This is the outer body of a palm-sized talking desk gadget; everything else mounts in it from the open front. Datum: middle of the front opening, x across, y back, z up, in mm.

- Front frame: outline 50 x 45, radius 12; its lip is 45.8 x 40.8, 2.7 deep. At the bottom middle the lip has a notch 1.6 wide and the main board one 2.2 wide, both up to z -18.9, for a guide rib.
- Main board: back face at y 6.9. Four 1.4 x 6 screws from the rear at (±17.5, ±16.6), heads 2.7.
- Keys: 5.8 across, through the top at x 0 and ±9.3, y 8.
- Speaker: 30 x 20 with a 24 x 14 diaphragm, facing back, centre z 3. Its back chamber is 39.4 x 20.3 inside and ends at y 18.7. Its two 0.7 leads come out at the left (-x) at z 10.4 and run forward along the wall.
- 1.4 x 4 screws: (±4.65, 16.2) to y 18.6; (±17.1, 3) to y 20; (-6.8, -16.4), (6.8, -11.1) and (±14.2, -11.1) to y 20.4.
- USB-C socket: 8.94 x 3.16 at z -13.8, reaching y 26.9; plug push 20 N.
- Microphones at (±18.8, -11.2); reset switch at (-11.4, -15.3).
- 10,000 a year; under 20 g.

Nearly every interface faces the front, so the shell is one ABS moulding that draws along y, with bosses, pillars and chamber wall all standing on the rear wall. ABS at 2 mm walls keeps it near 14 g. Only the key holes cross the draw, and one slide at the top forms them. They are 6.3 mm at their narrowest, at least 0.25 clear of the keys all round.

The outside has 1.5° of draft for a textured surface. The underside has only 0.5°, so that it stands almost level.

The case screws lie in 3.2 mm wells inside four pillars, under a 1.5 mm cap. The only way inward from each well is the 1.6 mm hole that its screw closes. The pillars run into the rounded corners of the walls, which stiffens them over their 18.1 mm.

The speaker sounds through 77 holes of 1 mm, all within its diaphragm. Each microphone gets a hollow spigot, 2.5 mm high, that a duct can grip. The USB-C opening is 9.4 x 3.7 mm and widens inward, to lead the socket in.

CAD program (build123d, mm):

```python
"""Shell."""

import math
from build123d import *

WIDTH, HEIGHT, CORNER = 50, 45, 12
SHELL_DEPTH, REAR_EDGE = 27, 3
WALL = 2
DRAFT = 1.5  # textured faces
RIB_DRAFT, TALL_DRAFT = 1, 0.5
SLOPE = math.tan(math.radians(DRAFT))
FLOOR_Y = SHELL_DEPTH - WALL
LEAD_IN, ROOT_RADIUS = 0.3, 0.4
SOLE_DRAFT = 0.5  # the underside is polished and nearly level
SEAM = 0.1  # the ring stands off the shell's rim, so that the case screws clamp the main board
GUIDE, GUIDE_Y, GUIDE_PLAY = (1, 2), 0.6, 0.3  # a rib on the shell's bottom wall lets the front in one way up only
PILOT_D, BOSS_D, CLEAR_D, WELL_D = 1.1, 3.2, 1.6, 3.2
CASE_SCREWS = [(x, z) for x in (-17.5, 17.5) for z in (-16.6, 16.6)]
PILLAR_D, PILLAR_CAP = 5.3, 1.5
BOARD_T = 1
BOARD_Y = 5.9
BOARD_BACK = BOARD_Y + BOARD_T
SPEAKER_SOCKET_AT = (-17.75, 10.4)
CHANNEL_X, CHANNEL_W, CHANNEL_RIB, CHANNEL_Y = 21.4, 1.3, 1.1, 8
KEY_PITCH = 9.3
KEY_Y = 8
KEY_HOLE = 6.3
KEYS_X = (-KEY_PITCH, 0, KEY_PITCH)
ARM_TOP = 19.6
ARM_ROOT_Y = 17.4
WEB_T = 1.2
KEY_SCREWS = [(x, 16.2) for x in (-KEY_PITCH / 2, KEY_PITCH / 2)]
SPEAKER, SPEAKER_Z, FRAME_T, MAGNET = (30, 20, 4), 3, 2.6, (15, 11, 2.4)
MESH_T, GASKET_T, GASKET_SQUEEZE, SEAL_T, SEAL_SQUEEZE = 0.1, 1.5, 0.5, 1, 0.3
SPEAKER_Y = FLOOR_Y - MESH_T - GASKET_T + GASKET_SQUEEZE
MAGNET_PAD_T = 0.2
CHAMBER_Y = SPEAKER_Y - FRAME_T - MAGNET[2] - MAGNET_PAD_T
CHAMBER, CHAMBER_WALL, SEAT_PLAY = (39.4, 20.3, 8), 1.2, 0.15
SEAT_RIB_T, SEAT_RIB_L, SEAT_RIB_H = 1, 8, 3
LEAD_NOTCH = (1.5, 0.9)
GRILLE, GRILLE_PITCH, PORT_D = (11, 7), 2, 1
COVER_Y = CHAMBER_Y - SEAL_T + SEAL_SQUEEZE
COVER_SCREW_X = 17.1
CUP_H = 2
PORT_BACK = 20.4
PORT_SCREWS = [(-6.8, -16.4), (6.8, -11.1), (-14.2, -11.1), (14.2, -11.1)]
USB_Z, USB_OPENING = -13.8, (9.4, 3.7)
MICS = [(x, -11.2) for x in (-18.8, 18.8)]
SPIGOT_D, SPIGOT_H, SPIGOT_BORE = 3.6, 2.5, 1.6
RESET_AT, RESET_D, RESET_GUIDE_D, RESET_GUIDE_H = (-11.4, -15.3), 1.5, 3.6, 2
HANGING = (Align.CENTER, Align.MAX)


def forward(y, x=0, z=0):
    """A plane at depth y that faces the viewer."""
    return Plane((x, y, z), x_dir=(1, 0, 0), z_dir=(0, -1, 0))


def backward(y, x=0, z=0):
    """A plane at depth y that faces the rear."""
    return Plane((x, y, z), x_dir=(-1, 0, 0), z_dir=(0, 1, 0))


def outline(inset=0):
    """Width, height and corner radius of the body's outline, set in all round."""
    return WIDTH - 2 * inset, HEIGHT - 2 * inset, CORNER - inset


def grown(size, by):
    """A rounded rectangle's sizes, set out all round."""
    return size[0] + 2 * by, size[1] + 2 * by, size[2] + by


def inner_edges(shape, y):
    """The edges round the holes of the faces at depth y."""
    faces = shape.faces().filter_by(Plane.XZ).filter_by_position(Axis.Y, y - 0.01, y + 0.01)
    return [edge for face in faces for hole in face.inner_wires() for edge in hole.edges()]


def screw_boss(plane, height):
    """A drafted boss on the plane, rounded into the wall and cored down to it by its pilot hole."""
    foot, top = BOSS_D / 2, BOSS_D / 2 - height * math.tan(math.radians(RIB_DRAFT))
    pilot, flare = PILOT_D / 2, height / 2 * math.tan(math.radians(TALL_DRAFT))
    with BuildPart() as boss:
        with BuildSketch(Plane.XZ):
            with BuildLine():
                RadiusArc((foot + ROOT_RADIUS, 0), (foot, ROOT_RADIUS), ROOT_RADIUS)
                Polyline((foot, ROOT_RADIUS), (top, height), (CLEAR_D / 2, height), (pilot + flare, height - LEAD_IN), (pilot - flare, 0), (foot + ROOT_RADIUS, 0))
            make_face()
        revolve(axis=Axis.Z)
    return plane.location * boss.part


def shell_room():
    """The space inside the shell's walls"""
    with BuildPart() as room:
        with BuildSketch(backward(0)):
            RectangleRounded(*outline(WALL))
        extrude(amount=FLOOR_Y, taper=DRAFT)
        fillet(room.faces().sort_by(Axis.Y)[-1].edges(), WALL / 2)
    return room.part


def key_holes():
    """The three holes in the top wall, wider toward the outside."""
    with BuildPart() as holes:
        with BuildSketch(Plane.XY.offset(ARM_TOP)):
            with Locations(*[(x, KEY_Y) for x in KEYS_X]):
                Circle(KEY_HOLE / 2)
        extrude(amount=3 * WALL, taper=-RIB_DRAFT)
    return holes.part


def screw_wells():
    """The four holes in the rear, in which the case screws lie"""
    with BuildPart() as wells:
        with BuildSketch(*[backward(BOARD_BACK + PILLAR_CAP, *at) for at in CASE_SCREWS]):
            Circle(WELL_D / 2)
        extrude(amount=SHELL_DEPTH - BOARD_BACK, taper=-TALL_DRAFT)
    return wells.part


width, height, corner = outline(SLOPE * SHELL_DEPTH)
sole = SHELL_DEPTH * (SLOPE - math.tan(math.radians(SOLE_DRAFT)))
with BuildPart() as shell:
    with BuildSketch(backward(0)):
        RectangleRounded(*outline())
    with BuildSketch(backward(SHELL_DEPTH, 0, -sole / 2)):
        RectangleRounded(width, height + sole, corner)
    loft(ruled=True)
    fillet(shell.faces().sort_by(Axis.Y)[-1].edges(), REAR_EDGE)
    add(shell_room(), mode=Mode.SUBTRACT)
    split(bisect_by=backward(SEAM))
    chamfer(inner_edges(shell, SEAM), LEAD_IN)
    add(key_holes(), mode=Mode.SUBTRACT)

    # Speaker chamber with its lead notch and two seat ribs
    with BuildSketch(forward(FLOOR_Y, 0, SPEAKER_Z)):
        RectangleRounded(*grown(CHAMBER, CHAMBER_WALL))
        RectangleRounded(*CHAMBER, mode=Mode.SUBTRACT)
    extrude(amount=FLOOR_Y - CHAMBER_Y, taper=RIB_DRAFT)
    fillet(inner_edges(shell, FLOOR_Y), ROOT_RADIUS)
    chamfer(inner_edges(shell, CHAMBER_Y), LEAD_IN)
    with BuildSketch(backward(CHAMBER_Y, -CHAMBER[0] / 2 - CHAMBER_WALL, SPEAKER_SOCKET_AT[1])):
        Rectangle(CHAMBER[2], LEAD_NOTCH[0], align=(Align.MAX, Align.CENTER))
    extrude(amount=LEAD_NOTCH[1], taper=RIB_DRAFT, mode=Mode.SUBTRACT)
    with BuildSketch(forward(FLOOR_Y, 0, SPEAKER_Z)):
        with GridLocations(SPEAKER[0] + 2 * SEAT_PLAY + SEAT_RIB_T, 0, 2, 1):
            Rectangle(SEAT_RIB_T, SEAT_RIB_L)
    extrude(amount=SEAT_RIB_H, taper=RIB_DRAFT)

    # Pillars that carry the main board and sink the case screws; the port board pilots on the lower two
    with BuildSketch(forward(FLOOR_Y)):
        for x, z in CASE_SCREWS:
            to_wall = math.atan2(z - math.copysign(HEIGHT / 2 - CORNER, z), x - math.copysign(WIDTH / 2 - CORNER, x))
            with Locations(Location((x, z), math.degrees(to_wall))):
                Circle(PILLAR_D / 2)
                Rectangle(PILLAR_D / 2, PILLAR_D, align=(Align.MIN, Align.CENTER))
    extrude(amount=FLOOR_Y - BOARD_BACK, taper=TALL_DRAFT)
    add(screw_wells(), mode=Mode.SUBTRACT)
    with BuildSketch(*[backward(BOARD_BACK, *at) for at in CASE_SCREWS]):
        Circle(CLEAR_D / 2)
    extrude(amount=PILLAR_CAP, mode=Mode.SUBTRACT)

    # Bosses for the key strip, which stand on the chamber's wall, and for the cover and the port board
    with BuildSketch(*[forward(FLOOR_Y, *at) for at in KEY_SCREWS]):
        with Locations((0, -PILOT_D)):
            Rectangle(BOSS_D - ROOT_RADIUS, CHAMBER_WALL, align=HANGING)
    extrude(amount=FLOOR_Y - CHAMBER_Y - LEAD_IN, taper=RIB_DRAFT)
    add([screw_boss(forward(FLOOR_Y, *at), FLOOR_Y - ARM_ROOT_Y - WEB_T) for at in KEY_SCREWS])
    add([screw_boss(forward(FLOOR_Y, x, SPEAKER_Z), FLOOR_Y - COVER_Y - CUP_H) for x in (-COVER_SCREW_X, COVER_SCREW_X)])
    add([screw_boss(forward(FLOOR_Y, *at), FLOOR_Y - PORT_BACK) for at in PORT_SCREWS])

    # The rib that keys the front, and a channel that guides the speaker's two leads
    with BuildSketch(forward(FLOOR_Y, 0, WALL - HEIGHT / 2)):
        Rectangle(GUIDE[0] + GUIDE_PLAY, GUIDE[1] + GUIDE_PLAY)
    extrude(amount=FLOOR_Y - GUIDE_Y, taper=TALL_DRAFT)
    with BuildSketch(forward(FLOOR_Y, -CHANNEL_X, SPEAKER_SOCKET_AT[1])):
        with GridLocations(0, CHANNEL_W + CHANNEL_RIB, 1, 2):
            Rectangle(WALL, CHANNEL_RIB, align=(Align.MAX, Align.CENTER))
    extrude(amount=FLOOR_Y - CHANNEL_Y, taper=TALL_DRAFT)

    # Microphone spigots and the guide for a reset pin
    with BuildSketch(*[backward(FLOOR_Y - SPIGOT_H, *at) for at in MICS]):
        Circle(SPIGOT_D / 2)
        Circle(SPIGOT_BORE / 2, mode=Mode.SUBTRACT)
    extrude(amount=SPIGOT_H, taper=-RIB_DRAFT)
    with BuildSketch(forward(FLOOR_Y, *RESET_AT)):
        Circle(RESET_GUIDE_D / 2)
    extrude(amount=RESET_GUIDE_H, taper=RIB_DRAFT)

    # Grille, microphone ports, pinhole and USB-C opening in the rear wall
    with BuildSketch(forward(SHELL_DEPTH)):
        with Locations((0, SPEAKER_Z)), GridLocations(GRILLE_PITCH, GRILLE_PITCH, *GRILLE):
            Circle(PORT_D / 2)
        with Locations(*MICS):
            Circle(PORT_D / 2)
        with Locations(RESET_AT):
            Circle(RESET_D / 2)
    extrude(amount=WALL + RESET_GUIDE_H, taper=-RIB_DRAFT, mode=Mode.SUBTRACT)
    with BuildSketch(forward(SHELL_DEPTH, 0, USB_Z)):
        SlotOverall(*USB_OPENING)
    extrude(amount=WALL, taper=-3 * RIB_DRAFT, mode=Mode.SUBTRACT)

result = shell.part
```
